This part grips a stencil frame, 20 to 30 mm thick and up to 1.5 kg, by its 370 mm edge, under four M8 hand screws with 45 mm knobs and swivelling discs 6 mm high, each of which a strong hand may tighten to 4 N m, or 2.5 kN. It is carried by two hinge arms 77 mm either side of the middle, whose flat front faces stand 42.5 mm ahead of the hinge axis; below that axis each arm has M5 threads at 18 and 40 mm and a 6 mm dowel at 1 mm, standing 10 mm out. A rubber stop on another 6 mm pin, also 10 mm deep, belongs on the back, 120 mm to the far side and 3.3 mm below the axis; paste and alcohol reach everything, and 600 are needed a year.

Four screws at 2.5 kN try to open the grip with 10 kN. A C section takes this in one piece, and being the same along its length it can be extruded in 6061-T6 and sawn to 264 mm. Milled from solid, half the bar would become chips. It is drilled, tapped and anodised black.

The mouth is 44 mm high, or 38 under the raised discs, and 25 mm deep. The screws stand 16.5 mm from the web, so the 6 mm lip sees 165,000 / (264 × 6² / 6) = 104 MPa, which the alloy takes. At 62 mm apart, the knobs leave 17 mm for fingers.

The top flange is 16 mm thick, two diameters of M8 thread. Dowels and stop pin enter it from behind, because their 11 mm holes would break through the 9 mm web. An M5 set screw from above holds each dowel.

The web's screw heads sit in 5.5 mm recesses, so the frame stops against a flat face.

CAD program (build123d, mm):

```python
"""Channel."""

from math import cos, radians, sin, sqrt
from build123d import *

PRESS = 0.02  # the stop pin's reamed hole is this much under the pin's size
M4 = 4
M5 = 5
M6 = 6
M8 = 8
CLEAR = {M4: 4.5, M5: 5.5, M6: 6.6, M8: 9}
HEAD_SEAT = {M4: (8, 4), M5: (10, 5.5)}  # diameter and depth for ISO 4762 heads
POST_Y = 130
REACH = 19
NUT_D = 38
ARM_Y = 77
CHANNEL_L, CHANNEL_BACK, CHANNEL_FRONT, CHANNEL_TOP, CHANNEL_BOTTOM = 264, 42.5, 76.5, 8, -58
WEB, TOP_FLANGE, LIP, CHANNEL_R = 9, 16, 6, 0.5
WEB_SCREW_ZS = (-18, -40)
DOWEL_D = 6
DOWEL_Z = -1
DOWEL_HOLE_L = 11
DOWEL_SCREW_X = CHANNEL_BACK + 5
CLAMP_X = 68
CLAMP_YS = (-93, -31, 31, 93)
OPEN = 87
BUFFER_D = 14
BUFFER_L = 10
BUFFER_Y = 120
BUFFER_OFF = sqrt(((NUT_D + BUFFER_D) / 2)**2 - (POST_Y - BUFFER_Y)**2) - REACH  # open, this far ahead of the shaft
BUFFER_Z = ((CHANNEL_BACK - BUFFER_L) * cos(radians(OPEN)) - BUFFER_OFF) / sin(radians(OPEN))

width, height = CHANNEL_FRONT - CHANNEL_BACK, CHANNEL_TOP - CHANNEL_BOTTOM
seat_d, seat_depth = HEAD_SEAT[M5]
with BuildPart() as channel:
    with BuildSketch(Plane.XZ) as section:
        with Locations((CHANNEL_BACK, CHANNEL_BOTTOM)):
            Rectangle(width, height, align=Align.MIN)
            with Locations((WEB, LIP)):
                Rectangle(width, height - LIP - TOP_FLANGE, align=Align.MIN, mode=Mode.SUBTRACT)
        fillet(section.vertices(), CHANNEL_R)
    extrude(amount=CHANNEL_L / 2, both=True)
    with Locations([(CLAMP_X, y, CHANNEL_TOP) for y in CLAMP_YS]):
        Hole(M8 / 2, TOP_FLANGE)
    for y in (-ARM_Y, ARM_Y):
        with Locations(Plane.YZ.offset(CHANNEL_BACK + WEB)), Locations([(y, z) for z in WEB_SCREW_ZS]):
            CounterBoreHole(CLEAR[M5] / 2, seat_d / 2, seat_depth)
        with Locations(Plane((CHANNEL_BACK, y, DOWEL_Z), z_dir=(-1, 0, 0))):
            Hole(DOWEL_D / 2, DOWEL_HOLE_L)
        with Locations((DOWEL_SCREW_X, y, CHANNEL_TOP)):
            Hole(M5 / 2, CHANNEL_TOP - DOWEL_Z)
    with Locations(Plane((CHANNEL_BACK, BUFFER_Y, BUFFER_Z), z_dir=(-1, 0, 0))):
        Hole((DOWEL_D - PRESS) / 2, DOWEL_HOLE_L)

result = channel.part
```
